Under the lid of a pressure cooker, this piece holds the vent tube and keeps food out of it. Heights are from the lid's underside, downward.

- The tube's M8 × 1 thread stands 10 mm below the lid. Its passage is 4.2 mm wide and narrows above to a 3.5 mm valve seat.
- The piece clamps the tube against the 3 mm lid, round an 8.2 mm hole.
- All steam to the valve passes through it. It must not throttle the flow more than the seat does, and must keep out grains and skins.
- One blocked opening must not stop the steam.
- Steam at 120 °C, with splashes of food; it is brushed clean by hand.
- An ordinary spanner tightens it. Yearly need: 200,000.

A nut and a strainer in one piece: a closed hexagon cap, 13 mm across flats and 17 mm long. It is cold formed as a cup from aluminium 5052 wire, then tapped and drilled in a jig.

The thread runs 11 mm deep, so the 10 mm stud never bottoms before the nut clamps the lid. Beyond it the bore goes on to 15 mm as a small chamber. Six inlets enter there through the flats, 13 mm down, clear of the stud's end. A seventh goes through the bottom.

Each inlet is 1.5 mm wide, small enough to stop most grains. Together they open 7 × 1.77 = 12.4 mm², against 9.6 mm² for the seat. With one blocked there are still 10.6 mm². Holes on seven faces are also unlikely to be covered by a single skin.

The aluminium is bare, so salty food may mark it in time.

CAD program (CadQuery, mm):

```python
"""Vent nut. A cap nut that strains the steam; the origin is the middle of its mouth."""

from math import cos, radians, tan
import cadquery as cq

VENT_D = 8
VENT_PITCH = 1
NUT_AF, NUT_H, NUT_THREAD_L, NUT_DEPTH, INLET_D, INLET_Z = 13, 17, 11, 15, 1.5, -13


def slope(angle):
    return tan(radians(angle))


def turned(*profile):
    """A solid of revolution about z, from (radius, z) corners."""
    return cq.Workplane("XZ").polyline(profile).close().revolve(360, (0, 0, 0), (0, 1, 0))


def hexagon_outline(across_flats, z0, z1):
    """The skin of revolution that takes a hexagon's corners off at 30 degrees."""
    r, corner = across_flats / 2 - 0.2, across_flats * 0.58
    rise = (corner - r) * slope(30)
    return [(r, z0), (corner, z0 + rise), (corner, z1 - rise), (r, z1)]


def hexagon(across_flats, z0, z1):
    return (
        cq.Workplane("XY", origin=(0, 0, z0))
        .polygon(6, across_flats / cos(radians(30)))
        .extrude(z1 - z0)
        .intersect(turned((0, z0), *hexagon_outline(across_flats, z0, z1), (0, z1)))
    )


nut = (
    hexagon(NUT_AF, -NUT_H, 0)
    .cut(cq.Workplane("XY").circle(VENT_D / 2).extrude(-NUT_THREAD_L))
    .cut(cq.Workplane("XY").circle((VENT_D - VENT_PITCH) / 2).extrude(-NUT_DEPTH))
    .cut(cq.Workplane("XY").circle(INLET_D / 2).extrude(-NUT_H))
)

inlet = cq.Workplane("YZ", origin=(0, 0, INLET_Z)).circle(INLET_D / 2).extrude(NUT_AF, both=True)
for k in range(3):
    nut = nut.cut(inlet.rotate((0, 0, 0), (0, 0, 1), 30 + 60 * k))

result = nut
```
